We need the floor and feet of a bench-top thermal cycler, put on last, from below. Measure x from the mid-plane (positive to the right, seen from behind), y forward from the rear edge and z up from the bench.

- Chassis: flat underside at z 17, M3 threads at x ±31, y 16 and 156. Its rear faces stay visible. An opening in its floor, x ±34, y 26 to 100, bares the wiring of the mains inlet and fuses; this part must close it.
- Housing: lower edge at z 40 (16 at the front), inner faces at x ±87.3 (y 70) and ±83 (y 200). It has M3 screw holes at y 36 and 142, z 47.5.
- Fan: 67 mm bore, 30 mm hub. It draws its air from below, in front of y 197.
- Mains switch, wiring and open supply: x -73 to -44, up to y 185. They need a little air, but no pin may enter from below and no burning drop may leave.
- Four push-in rubber feet, 11 mm across, 3 mm thick.

Load: 5 kg plus a 25 N hand, 74 N in all. It is wiped with 70% ethanol. Width limit 205 mm; 1,500 a year.

Carrying 74 N is easy; the air openings and the fire risk shape this part. It is injection moulded in flame-retardant PC-ABS V0, because mains parts stand over it.

The tub has a 3 mm floor and an open rear, which leaves the chassis faces visible. Eleven slots of 6 x 44 mm feed the fan: 2,904 mm², about the 2,820 mm² between its hub and bore. Under the mains side the floor has only 1 mm slits, to keep back pins and burning drops; under the chassis's opening it is closed. Eight slots in each side wall add air. The right ones are 3.5 mm high. The left ones are only 1 mm high, because 3.5 mm would pass a pin to the open supply, whose lower edge is level with them at z 27. Safety there is still to be tested.

A 3 mm ledge fits 0.4 mm inside the housing. Lugs on it stand behind the housing's screw holes, with 4 mm holes drilled for M3 inserts. The front two are centred on x ±82.9, where their upper corners clear the housing's leaning wall by 0.3 mm; 0.4 mm further out, they would run 0.1 mm into it.

The four feet are hollow, with 2.5 mm walls. Arches 12 mm high between them let air in from the sides. The feet end 1 mm above the bench, so the weight rests on the rubber.

CAD program (CadQuery, mm):

```python
"""Base."""

import math
import cadquery as cq

WALL, THIN = 3, 2.5  # walls of the tub and of the feet
SIDE_DRAFT = 3
PLAN = [(88.2, -20), (90.3, 70), (86, 200), (69, 306)]  # the bulged side at the lower edge
NOSE_Y, NOSE_R = 310, 12
SIDE_SCREW_Y, SIDE_SCREW_Z, LUG_X = (36, 142), 47.5, (84.1, 82.9)  # the lugs clear the housing's leaning wall
FLOOR_Z, LEDGE_Z, TUB_IN, TUB_Y, LEDGE_Y = 14, 39, 12, 255, 295
FOOT_X, FOOT_Z, FOOT_LIFT = 53, 8, 1
SOLE, ANKLE = [(89, -14.5), (92.5, 100), (89, 246.5)], [(74.5, 0), (75.5, 110), (66.5, 244.5)]  # the runners at the bench and at the tub
ARCH_Y, ARCH_Z = (49, 195), 12
VENT_Y, VENT_Z = [y + 12.8 * i for y in (36.5, 100.5) for i in range(4)], 27
REAR_LEAN = 0.01
PADS = [(x, y) for y in (12, 228) for x in (-62, 62)]
BASE_SCREWS = [(x, y) for y in (16, 156) for x in (-31, 31)]
CHASSIS_Z = FLOOR_Z + WALL
BOX_Y = (8, 140)


def slab(half_x, ys, z0, z1, taper=0, x=0):
    face = cq.Workplane(origin=(x, sum(ys) / 2, z0)).rect(2 * half_x, ys[1] - ys[0])
    return face.extrude(z1 - z0, taper=taper)


def posts(places, d, z0, z1, taper):
    """Round posts drawn from z0 to z1; they narrow on the way by the taper."""
    height = abs(z1 - z0)
    end_r = d / 2 - height * math.tan(math.radians(taper))
    way = cq.Vector(0, 0, z1 - z0)
    return cq.Workplane().newObject(
        [cq.Solid.makeCone(d / 2, end_r, height, cq.Vector(x, y, z0), way) for x, y in places]
    )


def outline(side, front, r, inset, z):
    """A plan at height z, moved inward: a straight rear, bulged sides, a front that bows to y = front, and round corners."""
    (x0, y0), (x1, y1) = side[0], side[-1]
    sharp = cq.Workplane().moveTo(x0, y0).threePointArc(side[1], side[2])
    if len(side) > 3:
        sharp = sharp.tangentArcPoint(side[3], relative=False)
    sharp = sharp.threePointArc((0, front), (-x1, y1)).lineTo(-x0, y0).close()
    face = cq.Face.makeFromWires(sharp.val())
    corners = sorted((v for v in face.Vertices() if v.X > 0), key=lambda v: v.Y)
    face = face.fillet2D(r, [corners[0], corners[-1]])

    # the arcs of the right side, from the rear to the front, each moved towards its centre
    arcs = [e for e in face.Edges() if e.positionAt(0.5).x > x1 / 2]
    points = []
    for arc in sorted(arcs, key=lambda e: e.positionAt(0.5).y):
        along = sorted((arc.positionAt(t) for t in (0, 0.5, 1)), key=lambda p: p.y)
        for p in along[1:] if points else along:
            p = p + (arc.arcCenter() - p).normalized() * inset
            points.append((p.x, p.y))

    wire = cq.Workplane(origin=(0, 0, z)).moveTo(*points[0])
    for mid, end in zip(points[1::2], points[2::2]):
        wire = wire.threePointArc(mid, end)
    points = [(-x, y) for x, y in reversed(points)]
    wire = wire.threePointArc((0, front - inset), points[0])
    for mid, end in zip(points[1::2], points[2::2]):
        wire = wire.threePointArc(mid, end)
    return wire.close().val()


def plan(inset, r, z0, z1):
    """The housing's plan drawn from z0 to z1; it narrows on the way by the side draft."""
    narrowing = abs(z1 - z0) * math.tan(math.radians(SIDE_DRAFT))
    sections = [outline(PLAN, NOSE_Y, r, inset, z0), outline(PLAN, NOSE_Y, r, inset + narrowing, z1)]
    return cq.Workplane(obj=cq.Solid.makeLoft(sections, True))


def lengthwise(front, lean=0):
    """The space between the leaning rear and a front at y = front on the floor's level."""
    low, high = -FLOOR_Z, 60 - FLOOR_Z
    points = [
        (REAR_LEAN * low, 0),
        (front + lean * low, 0),
        (front + lean * high, 60),
        (REAR_LEAN * high, 60),
    ]
    return cq.Workplane("YZ").polyline(points).close().extrude(120, both=True)


def tub(inset):
    body = plan(TUB_IN + inset, NOSE_R + 2 * WALL, LEDGE_Z + WALL + 1, FLOOR_Z + inset)
    return body.intersect(lengthwise(TUB_Y - inset, 0.05))


def between_runners(inset=0):
    half_x, height = FOOT_X + inset, FLOOR_Z + 1
    top_x = half_x + height * math.tan(math.radians(1 if inset else -1))
    return (
        cq.Workplane("XZ", origin=(0, 280, 0))
        .polyline([(-half_x, 0), (half_x, 0), (top_x, height), (-top_x, height)])
        .close()
        .extrude(340)
    )


def runners(inset):
    """The two splayed runners, before the arch parts them into feet."""
    sections = [
        outline(side, side[2][1] + 3, r, inset + shrink, z)
        for side, r, z, shrink in (
            (SOLE, 5, FOOT_LIFT, 0),
            (SOLE, 5, FOOT_Z - inset * 0.8, 0.3),
            (ANKLE, 3.5 + inset, FLOOR_Z + 0.5 - inset / 5, inset),
        )
    ]
    return cq.Workplane(obj=cq.Solid.makeLoft(sections, True)).cut(between_runners(inset))


def arch():
    return (
        cq.Workplane("YZ")
        .moveTo(ARCH_Y[0] + 11, FOOT_Z - 1)
        .threePointArc((sum(ARCH_Y) / 2, ARCH_Z), (ARCH_Y[1] - 11, FOOT_Z - 1))
        .lineTo(ARCH_Y[1] + 11, 1 - FOOT_Z)
        .lineTo(ARCH_Y[0] - 11, 1 - FOOT_Z)
        .close()
        .extrude(SOLE[1][0] + 0.5, both=True)
    )


def supply_vents():  # slits of 1 mm, which pass neither a pin nor burning drops
    xs = [-45.5 - 2.7 * i for i in range(3)] + [-FOOT_X - THIN - 1.5 - 2.7 * i for i in range(5)]  # on each side of the runner's wall
    places = [(x, y + 9.5) for x in xs for y in (19, 41, 63)]
    return cq.Workplane(origin=(0, 0, FLOOR_Z)).pushPoints(places).rect(1, 19).extrude(WALL)


def base_moulding():
    # ledge inside the housing's hem
    base = plan(WALL + 0.4, NOSE_R + WALL, LEDGE_Z, LEDGE_Z + WALL).intersect(lengthwise(LEDGE_Y))
    base = (
        base.union(tub(0))
        .cut(slab(100, (-20, 320), LEDGE_Z + WALL, 60))
        .union(runners(0))
        .cut(runners(THIN))
        .cut(arch())
        .cut(tub(WALL))
        .cut(slab(40, (-5, BOX_Y[0] - 2), FLOOR_Z - 1, CHASSIS_Z + 1))
    )
    for y, x in zip(SIDE_SCREW_Y, LUG_X):  # lugs for the side screws
        for side in (-1, 1):
            base = base.union(slab(2.1, (y - 6, y + 6), LEDGE_Z + WALL, SIDE_SCREW_Z + 5, taper=1, x=side * x))

    for x, height in ((-77, 1), (77, 3.5)):  # the left vents are slits, which pass no pin to the open supply
        vents = cq.Workplane(origin=(0, 0, VENT_Z)).pushPoints([(x, y) for y in VENT_Y]).box(12, 10.8, height)
        base = base.cut(vents)
    air_inlet = cq.Workplane(origin=(0, 225, FLOOR_Z)).rarray(9, 1, 11, 1).box(6, 44, 10)
    screw_holes = cq.Workplane(origin=(0, 0, FLOOR_Z)).pushPoints(BASE_SCREWS).circle(1.8).extrude(WALL)
    return (
        base.cut(air_inlet)
        .cut(supply_vents())
        .union(posts(BASE_SCREWS, 18, FLOOR_Z, FLOOR_Z - 3, 3))
        .cut(posts(BASE_SCREWS, 14, FLOOR_Z - 3, FLOOR_Z, 3))
        .cut(screw_holes)
        .union(posts(PADS, 9, FLOOR_Z, 3, 1))
        .cut(posts(PADS, 5, 3, FLOOR_Z, 0.5))
    )


side_screws = (
    cq.Workplane("YZ")
    .pushPoints([(y, SIDE_SCREW_Z) for y in SIDE_SCREW_Y])
    .circle(2)
    .extrude(100, both=True)
)

result = base_moulding().cut(side_screws)
```
